A walking robot's left thigh needs a side member facing the other leg, to hold the far bearings of hip and knee. Both are 15 × 28 × 7 mm, with their axes 280 mm apart; on one leg the hip's carries about 1.6 kN. Measured down from the hip axis, a level web meets the member at 115 mm, from 46 mm in front to 3 mm behind, and an upright web 51 mm in front runs from 123 to 190 mm. A sheet cover lies on a plane 57 mm in front, with M4 screws at 93 and 210 mm. A cable clip screws to the rear edge at 150 mm. With the knee fully folded, a corner of the shank comes to 30 mm behind the line of axes at 211 mm. One a year, indoors.

The folded shank decides the rear edge. A straight edge from hip to knee would stand just over 30 mm behind the axes, where the shank's corner arrives. I hollow it to 12 mm behind them, with 60 mm radii at both ends, which clears the corner by about 14 mm and gives the cable clip its seat.

The front edge runs flat at 57 mm to back the cover. A thickness of 10 mm gives its M4 edge threads enough metal, and holds a 7 mm bearing seat with a 3 mm shoulder.

Round the hip bearing 12 mm of metal remains; 1.6 kN on a 28 × 7 mm seat is under 9 MPa. The plate is 7075, milled from both sides, with the edge holes drilled in a jig. Each web gets two M4 screws and a dowel. A reamed 4 mm hole beside each bearing serves to set the joint's zero.

The model, in FreeCAD:

```python
"""Left thigh inner plate."""

import math
import FreeCAD as App
import Part
from FreeCAD import Vector

X, Y, Z = Vector(1, 0, 0), Vector(0, 1, 0), Vector(0, 0, 1)
THIGH = 280
CLEARANCE = {2: 2.4, 2.5: 2.9, 3: 3.4, 4: 4.5, 5: 5.5, 6: 6.6, 8: 9}
COUNTERBORE = {2.5: 5, 3: 6.5, 4: 8, 5: 9.5, 6: 11, 8: 14}
PITCH = {2: 0.4, 2.5: 0.45, 3: 0.5, 4: 0.7, 5: 0.8, 6: 1, 8: 1.25}
LEAD_IN = 0.5
DOWEL_D, DOWEL_FIT = 4, 0.02  # ISO 8734, hardened: tight in the outer plate, free in the edge under it
ZERO_RADIUS = 20  # from an axis to its zeroing holes
BEARING_OUTSIDE, BEARING_WIDTH, BEARING_LIP = 28, 7, 25  # 6902
SEAT_TIGHT = 0.01
PLATE = 10
THIGH_INNER_REAR, THIGH_INNER_HOLLOW = 12, 60  # the inner plate's rear edge, and the radius that leads into it
THIGH_INNER = -54
LEG_DISC = 57
THIGH_WEB_Z = -115
THIGH_WEB_POINTS = [Vector(x, THIGH_INNER, THIGH_WEB_Z) for x in (-38, -4)]
FRONT_WEB_POINTS = [Vector(-51, THIGH_INNER, z) for z in (-182, -131)]
COVER_Z, SHEET = (-218, -85), 1.5
COVER_POINTS = [Vector(-LEG_DISC, THIGH_INNER + PLATE / 2, z) for z in (-210, -93)]
CLIP_TAB = 2
POST = 30
CLIP_POINT = Vector(THIGH_INNER_REAR, THIGH_INNER + PLATE / 2, -150)


def wrap(*rounds, y=0):
    """The face inside a taut line that runs anticlockwise round circles (x, z, r): r = 0 is a corner, r < 0 a hollow."""
    runs = []
    for (x0, z0, r0), (x1, z1, r1) in zip(rounds, rounds[1:] + rounds[:1]):
        angle = math.atan2(z1 - z0, x1 - x0) - math.acos((r0 - r1) / math.hypot(x1 - x0, z1 - z0))
        normal = Vector(math.cos(angle), 0, math.sin(angle))
        runs.append((Vector(x0, y, z0) + normal * r0, Vector(x1, y, z1) + normal * r1, normal))
    edges = []
    for (start, end, normal), (following, _, next_normal), (x, z, r) in zip(runs, runs[1:] + runs[:1], rounds[1:] + rounds[:1]):
        edges.append(Part.LineSegment(start, end).toShape())
        if (following - end).Length > 1e-6:
            middle = Vector(x, y, z) + (normal + next_normal).normalize() * r
            edges.append(Part.Arc(end, middle, following).toShape())
    return Part.Face(Part.Wire(edges))


def hole(points, way, d, depth, lead=0):
    """Tools for holes that go in against way from each point."""
    tools = []
    for p in points:
        tools.append(Part.makeCylinder(d / 2, depth, p, way * -1))
        if lead:
            tools.append(Part.makeCone(d / 2 + lead, d / 2, lead, p, way * -1))
    return tools


def clearance(points, way, d, thick, sunk):
    """Counterbored screw holes, with a dowel hole midway between the two screws."""
    dowel = (points[0] + points[-1]) * 0.5
    return (hole(points, way, CLEARANCE[d], thick)
            + hole(points, way, COUNTERBORE[d], sunk)
            + hole([dowel], way, DOWEL_D - DOWEL_FIT, thick))


def tapped(points, way, d, length, thick):
    return hole(points, way, d, math.ceil(length - thick + 3.5 * PITCH[d]))


def zeroing_holes(points, way, depth):
    return hole(points, way, DOWEL_D + DOWEL_FIT, depth)


def bearing_seat(centre, way, thick, fit=-SEAT_TIGHT):
    return (hole([centre], way, BEARING_OUTSIDE + fit, BEARING_WIDTH, LEAD_IN)
            + hole([centre], way, BEARING_LIP, thick))


def make_right_thigh_inner_plate():
    corner = 12
    outline = wrap((0, 0, 26), (corner - LEG_DISC, COVER_Z[1], corner), (corner - LEG_DISC, COVER_Z[0], corner), (0, -THIGH, 32),
                   *[(THIGH_INNER_REAR + THIGH_INNER_HOLLOW, z, -THIGH_INNER_HOLLOW) for z in (-190, -110)], y=THIGH_INNER)
    plate = outline.extrude(Y * PLATE)

    tools = []
    for z in (0, -THIGH):
        tools += bearing_seat(Vector(0, THIGH_INNER, z), Y * -1, PLATE)
    tools += zeroing_holes([Vector(0, THIGH_INNER, z) for z in (-ZERO_RADIUS, ZERO_RADIUS - THIGH)], Y * -1, PLATE)
    for points in (THIGH_WEB_POINTS, FRONT_WEB_POINTS):
        tools += clearance(points, Y * -1, 4, PLATE, 4)
    tools += tapped(COVER_POINTS, X * -1, 4, 8, SHEET)
    tools += tapped([CLIP_POINT], X, 4, 40, POST + CLIP_TAB)

    for tool in tools:
        plate = plate.cut(tool)
    return plate.removeSplitter()


part = make_right_thigh_inner_plate()

result = part.mirror(Vector(0, 0, 0), Y)
Part.show(result)
```
